- The block inside a drone's side frame where body, wing and frame meet. One shape serves left and right.
- Datum: wing root leading edge; s aft, h up, in mm. Room between the frame's shells, which are both bonded to the block: 17 wide, narrowing below about h = -1; h = -6 to 23, falling to 18 at s = 185 under a motor lead.
- From the body: a 16 mm tube at (88, 10), and two 6 mm metal studs at (108, 11) and (160, 11.5). Their ends stand 4.5 past the middle plane and take 9 mm washers.
- From the wing: a 6 mm pin at (178, 5), 14 deep, and a latch hook 8 wide at s = 51, moving between h = 11.1 and 18.3.
- Held inside: a latch plate 14 x 16 x 1 on the middle plane, h = 6 to 22, and a connector 28 x 11 at (135, 11) that must float 0.4. Its face lies 9 from the middle plane, toward the body, in a 29 x 12 window of the shell that keeps it from lifting out. Its ears are 32 over both and 1.5 thick, and start 3 behind the face.
- Load on the rear stud: 100 N from a rotor at its peak, 230 N in a hard, level landing on the rear feet.
- 200 a year.

Five interfaces cross within 130 mm, and each needs its own fit. A printed PA12 block holds them all in one piece, so their spacing doesn't depend on assembly.

It is 16.7 mm thick, which gives 0.15 mm a side for the glue. At 17 mm it would fill the frame from shell to shell, with no room for the glue or for the printer's error. The tube's hole has 0.3 mm of play and a lead-in. The pin's hole is a slot, 0.8 mm longer than it is high: it fixes the wing's angle without fighting the tube over their spacing.

The studs pass through a central web 9 mm thick, between 9.6 mm counterbores. The washer therefore lands on the metal end, flush with the web, and the nylon isn't squeezed. At 230 N the web bears 230 / (6 x 9) = 4.3 MPa.

The connector drops into an open cradle and floats on its ears. The latch plate slides into a 1.3 mm slot from above. Everything is symmetrical about the middle plane, so the block fits either side.

The model, in FreeCAD:

```python
"""Frame core. The block between the shells at the wing, the same from either side"""

import math

import FreeCAD as App
import Part
from FreeCAD import Vector

SIDES = (-1, 1)  # left, right
GLUE = 0.15
POINT_D = 6
FRAME_HALF = 9
FRAME_WALL = 0.5
SPAR_AT = (88, 10)
MAIN_D = 16
PIN_AT = (178, 5)
PIN_D = 6
CATCH_S = 51
CATCH_WIDE = 8
HOOK_H = 17
HOOK_WAY = (HOOK_H - 2.5, 10)  # middle and height of the hook's way into the frame
CATCH_PLATE = (14, 16, 1)
CENTRE_H = 11.5
COUPLINGS, HEAD_WAY, CORE_WEB = ((108, 11), (160, CENTRE_H)), 9.6, 9  # the studs' places, the width of their counterbores, and the web between these
CONNECTOR_AT = (135, 11)
CONNECTOR = (28, 11)
SOCKET_EARS = (32, 3, 1.5)
SOCKET_FLOAT = 0.4


def rounded(corners):
    """A face inside corners (u, v, radius)."""
    points = [Vector(u, 0, v) for u, v, _ in corners]
    edges, starts, stops = [], [], []
    arcs = []
    for i, (_, _, radius) in enumerate(corners):
        point = points[i]
        if not radius:
            starts.append(point)
            stops.append(point)
            arcs.append(None)
            continue
        back = (points[i - 1] - point).normalize()
        on = (points[(i + 1) % len(points)] - point).normalize()
        angle = back.getAngle(on) / 2
        reach = radius / math.tan(angle)
        middle = point + (back + on).normalize() * (radius / math.sin(angle) - radius)
        starts.append(point + back * reach)
        stops.append(point + on * reach)
        arcs.append(Part.Arc(starts[i], middle, stops[i]).toShape())
    for i, arc in enumerate(arcs):
        if arc:
            edges.append(arc)
        edges.append(Part.LineSegment(stops[i], starts[(i + 1) % len(points)]).toShape())
    return Part.Face(Part.Wire(edges))


def slot(at, length, width):
    """A face round a slot along x, length between its centres."""
    x, z = at
    a, r = length / 2, width / 2
    return Part.Face(Part.Wire([
        Part.LineSegment(Vector(x - a, 0, z - r), Vector(x + a, 0, z - r)).toShape(),
        Part.Arc(Vector(x + a, 0, z - r), Vector(x + a + r, 0, z), Vector(x + a, 0, z + r)).toShape(),
        Part.LineSegment(Vector(x + a, 0, z + r), Vector(x - a, 0, z + r)).toShape(),
        Part.Arc(Vector(x - a, 0, z + r), Vector(x - a - r, 0, z), Vector(x - a, 0, z - r)).toShape(),
    ]))


def rectangle(at, length, height, radius=0):
    x, z = at
    a, b = length / 2, height / 2
    return rounded([(x - a, z - b, radius), (x + a, z - b, radius), (x + a, z + b, radius), (x - a, z + b, radius)])


def across(face):
    """The face extruded over the full width of the core."""
    return face.translated(Vector(0, -half, 0)).extrude(Vector(0, 2 * half, 0))


def bore(at, diameter):
    return Part.makeCylinder(diameter / 2, 2 * half, Vector(at[0], -half, at[1]), Vector(0, 1, 0))


half = FRAME_HALF - FRAME_WALL - GLUE  # a bond line short of each shell
cradle = CONNECTOR_AT[1] - CONNECTOR[1] / 2 - SOCKET_FLOAT
ends = [CONNECTOR_AT[0] + way * (CONNECTOR[0] / 2 + SOCKET_FLOAT) for way in SIDES]
core = across(rounded([(41, 3, 3), (72, 3, 0), (80, -1, 0), (96, -1, 0), (104, 2.5, 0), (168, 2.5, 0), (173, -1, 0), (185, -1, 3), (185, 10, 3), (168, 17.8, 3), (ends[1], 17.8, 0), (ends[1], cradle, 0),
                       (ends[0], cradle, 0), (ends[0], 17, 0), (96, 21, 3), (41, 22, 2)]))
holes = [bore(SPAR_AT, MAIN_D + 0.3), across(slot(PIN_AT, 0.8, PIN_D + 0.3))]
holes += [bore(at, POINT_D + 0.2) for at in COUPLINGS]
holes.append(across(rectangle((CATCH_S, HOOK_WAY[0]), CATCH_WIDE + 2, HOOK_WAY[1])))
holes.append(across(rectangle((69, 12.3), 17, 14, 3)))
for hole in holes:
    core = core.cut(hole)

for side in SIDES:
    out = Vector(0, side, 0)
    for s, h in COUPLINGS:
        core = core.cut(Part.makeCylinder(HEAD_WAY / 2, half, Vector(s, side * CORE_WEB / 2, h), out))
    core = core.cut(Part.makeCone(MAIN_D / 2, MAIN_D / 2 + 1, 1, Vector(SPAR_AT[0], side * (half - 0.6), SPAR_AT[1]), out))
    # lead-in for the wing's pin
    core = core.cut(Part.makeCone(PIN_D / 2 - 0.2, PIN_D / 2 + 2, 2.5, Vector(PIN_AT[0], side * (half - 2), PIN_AT[1]), out))
    # the socket floats on its ears
    length, width = SOCKET_EARS[0] + 2 * SOCKET_FLOAT, SOCKET_EARS[2] + SOCKET_FLOAT
    middle = side * (FRAME_HALF - SOCKET_EARS[1] - SOCKET_EARS[2] / 2)
    core = core.cut(Part.makeBox(length, width, 20, Vector(CONNECTOR_AT[0] - length / 2, middle - width / 2, cradle)))

length, width = CATCH_PLATE[0] + 2 * GLUE, CATCH_PLATE[2] + 2 * GLUE
core = core.cut(Part.makeBox(length, width, 20, Vector(CATCH_S - length / 2, -width / 2, 22 - CATCH_PLATE[1])))

result = core.removeSplitter()
Part.show(result)
```
